Inside the hollow forearm of an industrial robot, a harness 26 mm thick must be kept off the rough cast bore that turns round it, up to 300° each way at 170°/s. Design the guard that stands still between them. It is held at its rear end only, in a socket of 63.2 mm bore and 30 mm depth. The socket's floor is the datum, and the cable mouth behind it has a throat of 59 mm. The forearm's bore is 80 mm at its narrowest, near the socket, and widens forward. A service window in the forearm begins 633 mm from the datum and must stay open. The harness weighs up to 1.5 kg per metre. The space is dry, indoors and shut off from the gear oil. We need 1,500 a year.

A straight, smooth tube does the job, so I saw it from standard PVC pipe, 63 x 2, round its front inner edge and deburr the others.

- **Outside, 63 mm:** it enters the 63.2 mm socket with 0.2 mm of play, which leaves room for glue. Standard pipe may measure up to 63.3 mm, though, and then doesn't go in: where it is over 63 mm, turn its rear 30 mm down to that, on a plug that holds it round. At the narrowest place, (80 − 63) / 2 = 8.5 mm remains to the turning bore.
- **Inside, 59 mm:** it is flush with the throat, so the harness meets no step, and the 26 mm bundle can twist freely.
- **Length, 620 mm:** it covers the bore almost to the window and stops 13 mm short of it.
- **Front inner edge, 1 mm radius:** the saw leaves this edge square and sharp, just where the harness leaves the pipe and rubs as the forearm turns. The radius must be smooth; it takes half of the 2 mm wall and leaves 1 mm of flat end.

The pipe stands 590 mm out of its socket. With its own weight and the harness it carries about 0.02 N/mm. Taking 3,000 MPa for PVC, the end sags 0.02 × 590⁴ / (8 × 3,000 × 178,000) = 0.6 mm, far less than the gap. It needs no front support, which would have to rub on the turning forearm.

The part in FreeCAD (millimetres):

```python
"""Cable liner."""

import FreeCAD as App
import Part
from FreeCAD import Vector

LINER = 63
LINER_WALL = 2
LINER_LENGTH = 620
FRONT_RADIUS = 1  # on the front inner edge, where the harness rubs

liner = Part.makeCylinder(LINER / 2, LINER_LENGTH)
liner = liner.cut(Part.makeCylinder(LINER / 2 - LINER_WALL, LINER_LENGTH))

front_edges = [e for e in liner.Edges if e.CenterOfMass.z > LINER_LENGTH - 0.01]
inner_edge = min(front_edges, key=lambda e: e.Curve.Radius)
liner = liner.makeFillet(FRONT_RADIUS, [inner_edge])

result = liner
Part.show(result)
```
